The left front wheel of a robot steers about this piece, 30 degrees one way and 22 the other. Its datum is the kingpin axis at axle height, with x forward, y outward, z up. The kingpin is 10 mm, in two flanged bushes of 12 mm outside and 1 mm flange, 8 mm of each inside the piece. The upright's jaws stand at z ±20, and its back wall, 32 wide, at y -19. A stub axle screws in along y with M16 × 1.5, 16.5 mm deep, its 28 mm collar seated at y 22. A tie rod's ball joint screws in from above with M10 at x -60, y -18, seated at z -1, and pulls or pushes with up to 2 kN. A kerb pushes the wheel back with 1.9 kN at y 31. It works in rain and dirt; 200 a year are needed.

Body and steering arm are one piece of 6061-T6, milled in three set-ups, so no joint between them can slip and upset the steering.

The back is round, 13 mm about the kingpin, and stays 6 mm clear of the upright's back wall at every angle. The body is 37.8 mm high: with two bush flanges it leaves 0.1 mm of play at each end of the 40 mm jaw. Its outer face is 32 mm wide and still flat over 28 after the corners are rounded, just what the axle's collar needs.

The axle's thread breaks into the kingpin bore. It does so between the bushes, and the axle's tip ends 0.5 mm short of the pin.

The arm is 10 mm thick, all of it M10 thread at the tip. Near the body its inner edge is hollowed to a 6.5 mm radius, so that at 30 degrees of lock it clears the corner of the upright's wall.

The part in build123d (millimetres):

```python
"""Left knuckle."""

import math
from collections import namedtuple
from build123d import *

AXLE_Z = 120
NY = (0, -1, 0)
NZ = (0, 0, -1)
PITCH = {3: 0.5, 4: 0.7, 5: 0.8, 6: 1, 8: 1.25, 10: 1.5, 12: 1.75, 16: 1.5, 18: 1.5}  # M16 and M18 are fine
LEAD_IN = 0.4
BUSH_D = 12
BUSH_FLANGE = 1
END_PLAY = 0.1
KINGPIN_Y = 228
JAW_GAP = 40
KNUCKLE_R = 13
KNUCKLE_FACE = 250
KNUCKLE_W = 32
KNUCKLE_HALF = JAW_GAP / 2 - BUSH_FLANGE - END_PLAY
ROD_D = 10
STEERING_ARM, ARM_INSET, STEERING_ARM_Z = 60, 18, (109, 119)


def outline(points, plane=Plane.XY):
    """A closed sketch through corners (x, y), or (x, y, radius) where a corner is rounded."""
    area = sum(p[0] * q[1] - q[0] * p[1] for p, q in zip(points, [*points[1:], points[0]]))
    with BuildSketch(plane) as sketch:
        Polygon(*[p[:2] for p in points[::1 if area > 0 else -1]], align=None)
        for x, y, radius in (p for p in points if len(p) == 3):
            fillet(sketch.vertices().sort_by_distance((x, y, 0))[0], radius)
    return sketch.sketch


def belt(circles, plane=Plane.XY):
    """A closed sketch drawn taut, anticlockwise, round circles (x, y, radius); a negative radius is a hollow, 0 a corner."""
    runs = []
    for (x0, y0, r0), (x1, y1, r1) in zip(circles, [*circles[1:], circles[0]]):
        heading = math.atan2(y1 - y0, x1 - x0) + math.asin((r0 - r1) / math.hypot(x1 - x0, y1 - y0))
        out = Vector(math.sin(heading), -math.cos(heading))
        runs.append((Vector(x0, y0) + out * r0, Vector(x1, y1) + out * r1))
    with BuildSketch(plane) as sketch:
        with BuildLine():
            for (start, end), (following, _) in zip(runs, [*runs[1:], runs[0]]):
                Line(start, end)
                if (following - end).length > 0.001:
                    TangentArc(end, following, tangent=end - start)
        make_face()
    return sketch.sketch


def level(z):
    return Plane.XY.offset(z)


def paired(points):
    """Points and their mirror images in the first coordinate, in order round an outline."""
    return [*points, *[(-p[0], *p[1:]) for p in points[::-1]]]


Bore = namedtuple("Bore", "kind at way d depth blind", defaults=[False])  # kind: "drill", "ream", "tap" or "counterbore"


def core_depth(hole):
    """How deep the tap drill's full diameter goes."""
    return hole.depth + 2 * PITCH[hole.d]


def drill(holes):
    """Holes, with a lead-in on those that are reamed and the drill's point under blind threads."""
    for hole in holes:
        r = hole.d / 2
        profile = [(0, 0), (r + LEAD_IN, 0), (r, LEAD_IN)] if hole.kind == "ream" else [(0, 0), (r, 0)]
        if hole.blind:
            core = r - PITCH[hole.d] / 2
            profile += [(r, hole.depth), (core, hole.depth), (core, core_depth(hole)), (0, core_depth(hole) + 0.6 * core)]
        else:
            profile += [(r, hole.depth), (0, hole.depth)]
        place = Plane(hole.at, z_dir=hole.way).location
        revolve(outline(profile, Plane(place * Plane.XZ.location)), Axis(hole.at, hole.way), mode=Mode.SUBTRACT)


ROOT_R = 6.5
KNUCKLE_REACH = KNUCKLE_FACE - KINGPIN_Y
KNUCKLE_HOLES = [Bore("ream", (0, 0, KNUCKLE_HALF), NZ, BUSH_D, 2 * KNUCKLE_HALF),
                 Bore("tap", (-STEERING_ARM, -ARM_INSET, STEERING_ARM_Z[1] - AXLE_Z), NZ, ROD_D, STEERING_ARM_Z[1] - STEERING_ARM_Z[0])]
STUB_SEAT = Bore("tap", (0, KNUCKLE_REACH, 0), NY, 16, 19, True)

body = [(0, 0, KNUCKLE_R), *paired([(KNUCKLE_W / 2 - 2, KNUCKLE_REACH - 2, 2)])]
with BuildPart() as knuckle:
    extrude(belt(body), KNUCKLE_HALF, both=True)
    extrude(belt([*body, (-STEERING_ARM, -ARM_INSET, ROD_D), (-21, -10, -ROOT_R)], level(STEERING_ARM_Z[0] - AXLE_Z)), STEERING_ARM_Z[1] - STEERING_ARM_Z[0])
    drill([*KNUCKLE_HOLES, STUB_SEAT])

result = knuckle.part
```
